Four feet keep a shaking water bath from creeping over the bench and hold its base 16 mm up, so that air can enter from below. Filled and loaded, the bath weighs 23 + 13 + 2.5 = 38.5 kg, or 94 N on each foot on average, and the shaker pushes it sideways with up to 55 N, to and fro, as often as 200 times a minute. Each foot meets the flat underside of the base at an M6 nut, with 34 mm free all round the nut's axis; the bench may be wet, and 4,000 feet are needed a year.

Sideways grip decides the material. With the bath filled but no vessels in it, the feet need a friction of 55 / (36 x 9.81) = 0.16, which rubber gives with a margin on a dry bench; a wet one is to be tested. I choose moulded NBR.

The foot is 65 mm across and 16 mm high. Its sole is a ring of about 2,600 mm², so 94 N press on the bench with only 0.04 MPa and the rubber hardly sinks.

A ring-shaped hollow, 10 mm deep, opens toward the base. It leaves walls and floor 5 to 7 mm thick, which cure evenly and take less rubber than a solid block. The outer wall and the hub both reach the base, so the load has two paths.

The screw enters from below through a well 11 mm deep. A washer of 1.6 mm and a head of 3.3 mm leave its end 6 mm above the bench, so it can't scratch or slide. The 5 mm of rubber above the well is what the screw clamps.

The model, in OpenSCAD:

```openscad
// Foot.

$fn = 180;

BASE_Z = 16;
FOOT_D = 65;
FOOT_WELL = 11;
FILLET = 1;

r = FOOT_D / 2; // hollow above, with a well for the screw below

function unit(v) = v / norm(v);

// Arc of radius rad that rounds the outer corner p between a and b, counterclockwise.
function rounded(a, p, b, rad, steps = 24) =
    let (
        u = unit(a - p),
        v = unit(b - p),
        half = acos(u * v) / 2,
        c = p + unit(u + v) * rad / sin(half),
        start = atan2(p[1] - a[1], p[0] - a[0]) - 90,
        sweep = 180 - 2 * half
    )
    [for (i = [0:steps])
        let (t = start + sweep * i / steps)
        c + rad * [cos(t), sin(t)]];

// A round piece from its (radius, z) outline.
module turned(profile) {
    rotate_extrude()
        polygon(profile);
}

turned(concat(
    rounded([9, FOOT_WELL], [10, 0], [r - 0.5, 0], FILLET),
    rounded([10, 0], [r - 0.5, 0], [r, BASE_Z], FILLET),
    [
        [r, BASE_Z],
        [r - 6, BASE_Z],
        [r - 7, 6],
        [16, 6],
        [15, BASE_Z],
        [3.3, BASE_Z],
        [3.3, FOOT_WELL],
        [9, FOOT_WELL]
    ]
));
```
